This bail keeps 25 film frames in an open rack. Datum: its upright pivot axis at the rack's base; x to the rack's right, y rearward, z up, mm.

- Pivots: 3 mm shoulders, the lower from z 2.3 (head) to 5.3, the upper from z 138 to 146 (head).
- A spring round the upper pivot lifts the bail with 4 N at 5.9 tall. The lower arm then rests in notches 6.4 wide, roofed at z 5.3 and 1.3 deep. Pushing the bail down frees it to swing.
- Parked: the upright lies in a half-round channel, 3 radius, centred at x 6, y 21.5, and may not pass x 6. A round pocket, 6 across, centred at x 4, y 19.1, rises from the notch's roof to z 9.8 and opens into the channel, to take the lower bend.
- Shut: arms at 136.5° from +x. Frames, 228 diameter, stand centred at x −105, y 89.75, from z 12.5 to 129; the bail must clear them.
- Held opening down, they press the upright towards the axis with 60 N.

Wet clean room; 1,000 a year.

The 60 N load sizes the wire. Over a 141 mm upright, taken as hinged at its ends, it gives 1,230 N mm: 460 MPa in 3 mm wire, but 800 MPa in 2.5 mm. Drawn 304 with at least 650 MPa yield bears the first and can still be flattened cold; spring-hard wire would risk splitting.

The arms are 22 mm long. Parked, the upright's outside is then flush at x 6; shut, it clears the frames by 0.7 mm. The bends have a 4.5 mm inside radius, 1.5 diameters.

Each end is flattened to 1.2 × 5.9 mm, which keeps the wire's area, and pierced 3.2 mm to turn and slide on its shoulder. The lower flat is flush with the top of its arm, so both meet the notch's roof. That leaves 1.8 mm down to the screw head, enough to leave the notch. The upper flat's underside is at z 143.9, where the spring is 5.9 mm tall.

The model, in CadQuery:

```python
"""Latch wire. Origin: on the pivot axis, at the cassette's base; the arms point to +x."""

import cadquery as cq

HEIGHT = 158
PLATE = 12
NOSE_BOTTOM = 4
CHANNEL_Y = 37.5
LATCH_X, LATCH_Y = PLATE / 2, 16
WIRE_D, ARM_TOP = 3, 144.5  # the stock size that bears a full load
WIRE_BEND = 2 * WIRE_D  # the least for drawn stainless wire
FLAT_L, FLAT_T, FLAT_W, FLAT_BLEND = 14, 0.4 * WIRE_D, 1.96 * WIRE_D, 1.2 * WIRE_D
EYE_D, EYE_END = 3.2, 3
NOTCH_DEPTH = 1.3
NOTCH_Z = NOSE_BOTTOM + NOTCH_DEPTH
ARM_BOTTOM = NOTCH_Z - WIRE_D / 2
ARM = cq.Vector(PLATE - WIRE_D / 2 - LATCH_X, CHANNEL_Y - LATCH_Y)

flat_end = FLAT_L - EYE_END
round_from = flat_end + FLAT_BLEND
path = (
    cq.Workplane("XZ")
    .moveTo(round_from, ARM_BOTTOM)
    .lineTo(ARM.Length - WIRE_BEND, ARM_BOTTOM)
    .tangentArcPoint((ARM.Length, ARM_BOTTOM + WIRE_BEND), relative=False)
    .lineTo(ARM.Length, ARM_TOP - WIRE_BEND)
    .tangentArcPoint((ARM.Length - WIRE_BEND, ARM_TOP), relative=False)
    .lineTo(round_from, ARM_TOP)
)
wire = cq.Workplane("YZ", origin=(round_from, 0, ARM_BOTTOM)).circle(WIRE_D / 2).sweep(path)

# The lower flat is flush with the top of its arm
for z, rise in (ARM_BOTTOM, (WIRE_D - FLAT_T) / 2), (ARM_TOP, 0):
    blend = (
        cq.Workplane("YZ", origin=(flat_end, 0, z + rise))
        .rect(FLAT_W, FLAT_T)
        .workplane(offset=FLAT_BLEND)
        .center(0, -rise)
        .circle(WIRE_D / 2)
        .loft()
    )
    flat = cq.Workplane("YZ", origin=(flat_end, 0, z + rise)).rect(FLAT_W, FLAT_T).extrude(-FLAT_L)
    wire = wire.union(blend).union(flat)

wire = wire.cut(cq.Workplane("XY").circle(EYE_D / 2).extrude(HEIGHT))

result = wire
```
